Closes the outer end of a pedal body and is the cage's outer pivot. Distances run outward from the ball bearing's outer face.

- Bearing: outer ring 13 mm across, 11.1 mm inside; the cap clamps it. The seal inside the ring lies 0.3 mm back from the outer face.
- Body: M14 x 1 internal thread, ending at 5.8 mm.
- Cage boss: 14.2 mm bore from 14.6 to 17.8 mm, then a recess 19.3 mm across to 18.5 mm. The cap must stop the cage from sliding off.
- Inside: an M5 locknut, 8 mm across flats, to 6.2 mm, and the spindle's tip to 8.4 mm. Both turn against the cap.
- The owner removes it with an ordinary key and adds grease from outside; a countersunk M5 x 10 screw shuts the port.
- Tightened to 5 N m.
- Hose water, salt, knocks from rocks.
- 50,000 a year.

Pivot, thread and clamping nose must share one axis, so they are turned in one chucking, from 6061-T6 bar that is anodised afterwards.

The nose is 12.6 mm across with a 10.2 mm bore. It overhangs the bearing's seal by 0.45 mm all round, but the seal lies 0.3 mm back, so the nose presses only on the outer ring. The bore clears the locknut's corners, at 9.2 mm, and ends 0.8 mm beyond the spindle's tip. The 14 mm thread diameter simply carries on as the cage's pivot, and a 19 mm head, 1.2 mm thick, holds the cage on.

There is no room for flats outside, because the head sits in the cage's recess. The drive is therefore an 8 mm hexagon socket, broached 4.8 mm deep, with half a millimetre of chip room below. The M5 hole through its floor is the grease port. Its screw's countersunk head covers the socket too, so mud can't pack it. About 4.7 mm of thread is left for that screw.

The part in OpenSCAD (millimetres):

```openscad
// End cap, turned about the y axis: the bearing's outer face is at y = -21, and outward is toward -y.

$fn = 96;

BEARING_Y = -21;
END_THREAD = 14;
SOCKET_AF = 8.1;
NOSE_D = 12.6;
CAP_D = 19;
CAP_Y = -40.2;
CAP_W = 1.2;
CAP_CHAMFER = 0.7;
CAP_SCREW_HEAD = 11.2;
CAP_THREAD_Y = BEARING_Y - 1.3;
NUT_ROOM_D = 10.2;
CAP_SCREW_D = 5;
CAP_SCREW_L = 10;
CAP_SOCKET_DEPTH = 4.8;  // the cap screw covers a socket for the 8 mm key and shuts the grease port
CHIP_ROOM = 0.5;
NUT_ROOM_Y = CAP_Y + CAP_SCREW_L;
CAP_EDGE = [
    [0, BEARING_Y],
    [NOSE_D / 2, BEARING_Y],
    [NOSE_D / 2, CAP_THREAD_Y + 0.7],
    [END_THREAD / 2, CAP_THREAD_Y],
    [END_THREAD / 2, CAP_Y + CAP_W],
    [CAP_D / 2, CAP_Y + CAP_W],
    [CAP_D / 2, CAP_Y + CAP_CHAMFER],
    [CAP_D / 2 - CAP_CHAMFER, CAP_Y],
    [0, CAP_Y]
];
eps = 0.01;

module nut_room() {
    translate([0, 0, NUT_ROOM_Y])
        cylinder(d = NUT_ROOM_D, h = BEARING_Y - NUT_ROOM_Y + eps);
}

module screw_hole() {
    translate([0, 0, CAP_Y - eps]) {
        cylinder(d = CAP_SCREW_D, h = CAP_SCREW_L + 2 * eps);
        // 90 degree countersink
        cylinder(r1 = CAP_SCREW_HEAD / 2 + eps, r2 = 0, h = CAP_SCREW_HEAD / 2 + eps);
    }
}

module socket_bore() {
    translate([0, 0, CAP_Y - eps])
        cylinder(r = SOCKET_AF / 2 + 0.05, h = CAP_SOCKET_DEPTH + CHIP_ROOM + eps);
}

module socket() {
    translate([0, 0, CAP_Y - eps])
        rotate(30)
            cylinder(d = SOCKET_AF / cos(30), h = CAP_SOCKET_DEPTH + eps, $fn = 6);
}

// drawn about z, then laid along y
module cap() {
    rotate([-90, 0, 0])
        difference() {
            rotate_extrude() polygon(CAP_EDGE);
            nut_room();
            screw_hole();
            socket_bore();
            socket();
        }
}

cap();
```
